A portable motorcycle lift stand rests on two of these, one at each end of its backbone.

- The backbone is a steel tube 50 mm wide and 20 mm high. It meets the foot's side at mid-length, between 2.5 and 22.5 mm above the floor.
- The bike platform above is 220 mm wide in the foot's long direction. The foot must reach well beyond it both ways, within 320 mm overall.
- Worst load is 1650 N on one foot, about halfway through the pedal's stroke. The floor may be uneven, so the foot may bear only at its tips. No permanent set at 1.5 times this.
- Mud, rain, pressure washing; the ends must not mark a workshop floor.
- 4,000 a year.

Bearing only at its tips, the foot is a beam loaded in the middle. I take 25 x 25 x 1.5 mm S235 square tube, 310 mm long. At 1.5 times the load each tip carries 1240 N, 130 mm from the backbone's edge: 161 N·m on about 990 mm³, or 163 MPa, which S235 stands.

The length puts the tips 45 mm beyond the platform on each side. Stock push-in plugs with 5 mm heads close the ends, protect the floor and bring the foot to 320 mm overall.

The 25 mm height gives the backbone's 20 mm side 2.5 mm of foot above and below it, room for a weld bead along both edges. The part is a plain saw cut with square ends and no holes, powder-coated after welding.

The model, in CadQuery:

```python
"""Foot, lying along X. The origin is its centre, 12.5 mm above the floor."""

import cadquery as cq

SQUARE_TUBE = (25, 25, 1.5, 2.5)  # width, height, wall, corner radius
FOOT_L = 310

w, h, wall, r = SQUARE_TUBE
length = FOOT_L

bore = (
    cq.Workplane("YZ")
    .rect(w - 2 * wall, h - 2 * wall)
    .extrude(length / 2, both=True)
    .edges("|X")
    .fillet(r - wall)
)

result = (
    cq.Workplane("YZ")
    .rect(w, h)
    .extrude(length / 2, both=True)
    .edges("|X")
    .fillet(r)
    .cut(bore)
)
```
